This block is the body of a 96-channel air-displacement pump. Measure from the centre of its underside.

Wells lie 12 x 8 at 9 mm pitch. In each, a 3 mm piston runs through a fixed 2.8 x 1.5 mm O-ring. The piston's end moves from height -11.6 to 36.4 mm and must never leave the ring. From below enters a replaceable nozzle: shank 4.97 mm, 6 mm long, with a 4.8 x 1 mm O-ring. Its flange pushes up with 10 N, 960 N in all.

Two arms, 148 mm apart, carry the block through 5.5 mm holes at y 0 and ±20 and 4 mm dowels at y ±36, all 20 mm up. Guide shafts, 8 mm, stand on top at (±62.5, ±27), each held by an M4 screw that comes up through the block into its tapped end. Ejector pins, 4 mm, pass through at (±45, ±18), with 5.3 mm springs seated at 31 mm. The plate above has screw holes at (±36, ±39.5), the one below at (0 and ±36, ±18).

300 a year.

All 96 channels must share one grid, so they are drilled and reamed in a single milled block of 6061-T6, 148 x 88 x 39 mm, then anodised.

The height follows from the piston: its end rises to 36.4 mm, 1 mm is margin, and the seal's recess takes 1.6 mm. The cylinders are 3.3 mm, which leaves 0.15 mm round the piston. Only the ring touches it, so the bores need no fine finish.

The 5.6 mm recess squeezes the 1.5 mm cord to 1.3 mm, or 13%. The cord then spreads to about 1.7 mm and fills the recess's depth, so the ring has no end play. Below, 5 mm reamed seats centre the nozzles, and 6.6 mm recesses squeeze their rings by 18%.

Pins and nozzle-plate screws sit midway between four wells, where most metal is left.

Seating bends the block between the arms: 480 N x (74 - 27) mm, over the 32 x 39 mm left between the recess mouths, gives 3 MPa.

CAD program (CadQuery, mm):

```python
"""Cylinder block."""

import cadquery as cq

SIDES = (-1, 1)
THREAD_PITCH = {2.5: 0.45, 3: 0.5, 4: 0.7, 5: 0.8, 6: 1, 8: 1, 16: 1}  # M8 and M16 are fine
CLEARANCE = {2.5: 2.7, 3: 3.4, 4: 4.5, 5: 5.5, 6: 6.6}
COUNTERBORE = {2.5: 5, 3: 6.5, 4: 8, 5: 10, 6: 11}
DOWEL_SEAT = 3.98
DOWEL_DEPTH = 7


def pairs(x, *others):
    return [(side * x, other) for side in SIDES for other in others]


def corners(x, y):
    return pairs(x, -y, y)


def sink(d):
    return d + 0.5


PITCH, COLUMNS, ROWS = 9, 12, 8  # wells 96
GRID = [((i - (COLUMNS - 1) / 2) * PITCH, (j - (ROWS - 1) / 2) * PITCH) for j in range(ROWS) for i in range(COLUMNS)]
HEAD_Z = 241
NOZZLE_PLATE_T = 5
SHANK_D = 5
SHANK_L = 6
NOZZLE_GLAND = (6.6, 1.2)
NOZZLE_SCREWS = [(x, y) for x in (-36, 0, 36) for y in (-18, 18)]
BLOCK_Z, BLOCK_L, BLOCK_W, BLOCK_H = HEAD_Z + NOZZLE_PLATE_T, 148, 88, 39
CYLINDER_D = 3.3
BLOCK_BOLTS = (-20, 0, 20)
BLOCK_BOLT_Z = 266
BLOCK_DOWELS = pairs(36, BLOCK_BOLT_Z)
GLAND = (5.6, 1.6)
GLAND_LEAD = 0.2
PUMP_SCREWS = corners(36, 39.5)
PINS = corners(45, 18)
PIN_BORE = 4.2
SPRING_BORE, SPRING_SUNK = 5.7, 8
SHAFTS = corners(62.5, 27)
SHAFT_D = 8
SHAFT_SEATS = (5, 2)

TOP = cq.Workplane("XY", origin=(0, 0, BLOCK_H))
BOTTOM = cq.Workplane(cq.Plane(origin=(0, 0, 0), xDir=(1, 0, 0), normal=(0, 0, -1)))


def spots(body, face, points):
    return body.copyWorkplane(face).pushPoints(points)


def tapped(body, face, points, d, depth):
    """Blind threads, drilled two pitches deeper."""
    pitch = THREAD_PITCH[d]
    return spots(body, face, points).cboreHole(d - pitch, d, depth, depth + 2 * pitch)


def reamed(body, face, points, d, depth):
    """Blind seats, drilled 1 deeper."""
    return spots(body, face, points).cboreHole(round(d - 0.2, 1), d, depth, depth + 1)


block = cq.Workplane("XY").box(BLOCK_L, BLOCK_W, BLOCK_H, centered=(True, True, False)).edges("|Z").fillet(2)

for side in SIDES:
    end = cq.Workplane(cq.Plane(origin=(side * BLOCK_L / 2, 0, -BLOCK_Z), xDir=(0, side, 0), normal=(side, 0, 0)))
    block = tapped(block, end, [(y, BLOCK_BOLT_Z) for y in BLOCK_BOLTS], 5, 13)
    block = reamed(block, end, BLOCK_DOWELS, DOWEL_SEAT, DOWEL_DEPTH)

block = tapped(block, TOP, PUMP_SCREWS, 3, 8)
block = tapped(block, BOTTOM, NOZZLE_SCREWS, 2.5, 8)
block = spots(block, TOP, SHAFTS).hole(SHAFT_D, SHAFT_SEATS[0])
block = spots(block, BOTTOM, SHAFTS).cboreHole(CLEARANCE[4], COUNTERBORE[4], sink(4), BLOCK_H)
block = spots(block, TOP, PINS).cboreHole(PIN_BORE, SPRING_BORE, SPRING_SUNK, BLOCK_H)
block = spots(block, TOP, GRID).hole(CYLINDER_D, BLOCK_H)
block = reamed(block, BOTTOM, GRID, SHANK_D, SHANK_L + 0.5)
for face, (gland_d, gland_depth) in ((TOP, GLAND), (BOTTOM, NOZZLE_GLAND)):
    block = spots(block, face, GRID).cskHole(gland_d, gland_d + 2 * GLAND_LEAD, 90, gland_depth)

result = block
```
